Owners set a robot mower's cutting height with a knob on the lower end of an upright M10 screw, reached with the fingers under a skirt whose edge is 56 mm above ground. The knob's top face lies 93.4 mm above ground, and its lower end must stay at least 38 mm up to clear humps. A hexagon head, 16 mm across flats and 6.4 mm high, sits on the screw from below, a thin nut, secured with thread locker, clamps from above, and the whole must pass a 41 mm ring when the deck lifts. It should take 2 N m in wet, gloved hands; 30,000 are made yearly.

The two heights fix the length. At 52 mm the knob ends 41 mm above ground, so nearly 15 mm shows below the skirt for fingers to grip, and humps still pass.

Five lobes within a 39 mm circle give wet gloves a hold and leave 1 mm all round in the ring. The valleys lie on a 34 mm circle.

Polypropylene is tough against knocks from stones and roots, and water doesn't trouble it. The grip is a hollow shell with 2.2 mm walls, open at the bottom, so it moulds evenly and leaves its core by a 1 degree draft.

Inside, a hexagonal socket 6 mm deep holds the screw's head with 0.1 mm of play. At 2 N m its flats see about 8 MPa, well within what polypropylene bears. The 3 mm top is clamped between head and nut. Polypropylene creeps, so this clamp slackens in time; the thread locker then keeps the nut from turning on the screw, and the socket still drives the head.

The model, in CadQuery:

```python
"""Height knob. A hollow, five-lobed grip that hangs from z = 0, with a socket for the screw's head."""

import math
import cadquery as cq


def tan(degrees):
    return math.tan(math.radians(degrees))


def polar(radius, degrees):
    return radius * math.cos(math.radians(degrees)), radius * math.sin(math.radians(degrees))


KNOB_D, KNOB_LOBES, KNOB_LENGTH = (34, 39), 5, 52


def outline(corners, z=0, inset=0):
    """A closed wire at height z through corners (x, y, radius); inset moves its sides inward."""
    n = len(corners)
    points = [cq.Vector(x, y, z) for x, y, r in corners]
    sense = math.copysign(1, sum(points[k - 1].cross(points[k]).z for k in range(n)))
    sides = [points[(k + 1) % n] - points[k] for k in range(n)]
    ways = [side.normalized() for side in sides]
    turns = [math.atan2(ways[k - 1].cross(ways[k]).z, ways[k - 1].dot(ways[k])) for k in range(n)]
    slant = [math.tan(abs(t) / 2) for t in turns]

    # Radii that leave a little of each side straight.
    need = [c[2] * s for c, s in zip(corners, slant)]
    room = [side.Length * 0.96 for side in sides]

    def share(other, side):
        return max(room[side] / 2, room[side] - need[other])

    radii = [min(need[k], share(k - 1, k - 1), share((k + 1) % n, k)) / slant[k] for k in range(n)]

    points = [p + (ways[k - 1] - ways[k]) * (-sense * inset / math.sin(turns[k])) for k, p in enumerate(points)]
    radii = [max(r - math.copysign(1, t * sense) * inset, 0.3) if r else 0 for r, t in zip(radii, turns)]
    edges = []
    for k in range(n):
        j = (k + 1) % n
        start, end = points[k] + ways[k] * (radii[k] * slant[k]), points[j] - ways[k] * (radii[j] * slant[j])
        edges.append(cq.Edge.makeLine(start, end))
        if radii[j]:
            edges.append(cq.Edge.makeTangentArc(end, ways[k], points[j] + ways[j] * (radii[j] * slant[j])))
    return cq.Wire.assembleEdges(edges)


def prism(corners, z0, z1, draft, inset=0):
    """A solid from z0 to z1 that has its outline at z0 and narrows toward z1 by draft degrees."""
    rings = [outline(corners, z0, inset), outline(corners, z1, inset + abs(z1 - z0) * tan(draft))]
    return cq.Workplane(obj=cq.Solid.makeLoft(rings, True))


def hexagon(across_flats, r=0):
    """Corners of a hexagon whose flats face x."""
    return [(*polar(across_flats / math.sqrt(3), 30 + 60 * k), r) for k in range(6)]


valley, lobe = (d / 2 for d in KNOB_D)
grip = [
    (*polar(r, 90 + 360 * k / KNOB_LOBES + turn), corner)
    for k in range(KNOB_LOBES)
    for r, turn, corner in ((valley, -23, 1), (lobe, -14, 3), (lobe, 14, 3), (valley, 23, 1))
]

result = (
    prism(grip, -KNOB_LENGTH, 0, 1)
    .cut(prism(grip, -KNOB_LENGTH, -3, 1, 2.2))
    .union(prism(hexagon(21, 2), -3, -9, 1))
    .cut(prism(hexagon(16.1), -3, -9, -1))
    .cut(cq.Workplane("XY").circle(10.4 / 2).extrude(-3))
)
```
